Background: a grapple's 60 mm main pin is locked at each end by a slit taper sleeve. One central screw pulls on this part, which drives the sleeve in.

Requirements, with heights from the pin's end face:
- The sleeve's end stands 4 mm above the pin. It is a ring of 46.8 mm inside and 60 mm outside.
- The screw is an M16 with a hexagon head, 24 mm across flats and 10 mm high, tightened to 30 kN.
- Everything sits in a round recess of 72 mm diameter. Its floor is at 2 mm and its rim at 22 mm. The head mustn't stand above the rim.
- The pin must not be able to slip through its 60 mm bore past this part.
- It stays outdoors and is taken off when the bushes are changed.
- 300 pieces a year.

A flat ring does this, cut by laser from S355, tumbled to take off the burr and zinc plated against rust.

The outside is 68 mm: too wide for the 60 mm bore, and still 2 mm clear all round in the recess. The hole is 17.5 mm for the M16.

Thickness comes from bending, since the head presses near the middle and the sleeve holds the rim. Over half the ring, 30 kN / π × 16.4 mm = 157 N m. Across the diameter, 8 mm of plate then sees about 290 MPa. At 6 mm it would be over 500 MPa, and the washer would dish. With 8 mm the screw head ends level with the recess's rim.

The ring starts 2 mm above the recess's floor, which is the travel left for driving the sleeve further in. An M16 at full torque pulls far more than 30 kN, so the torque belongs on the assembly drawing.

The part in build123d (millimetres):

```python
"""Main washer. Its underside is at z = 0, which lies 4 mm above the pin's end face."""

from typing import NamedTuple
from build123d import *

M6 = (6, 1)
M8 = (8, 1.25)
M10 = (10, 1.5)
M12 = (12, 1.75)
M16 = (16, 2)
CLEARANCE = {M6: 6.6, M8: 9, M10: 11, M12: 13.5, M16: 17.5}
MAIN_PIN_D = 60


class Expander(NamedTuple):
    """A pin that slit taper sleeves lock in its ears, between washers too wide to pass them; heights count from its middle."""
    d: float
    cone_z: float
    cone_d: float
    end_z: float
    end_d: float
    sleeve_z: float
    sleeve_l: float
    washer_d: float
    washer_t: float
    thread: tuple
    thread_l: float
    relief: float = 0  # the thread starts so deep, so that the screw has length to stretch


MAIN_EXPANDER = Expander(MAIN_PIN_D, 162, 56, 188, 48, 164, 28, 68, 8, M16, 32, relief=8)
outer = MAIN_EXPANDER.washer_d
inner = CLEARANCE[M16]
thickness = MAIN_EXPANDER.washer_t

with BuildPart() as body:
    with BuildSketch():
        Circle(outer / 2)
        Circle(inner / 2, mode=Mode.SUBTRACT)
    extrude(amount=thickness)

result = body.part
```
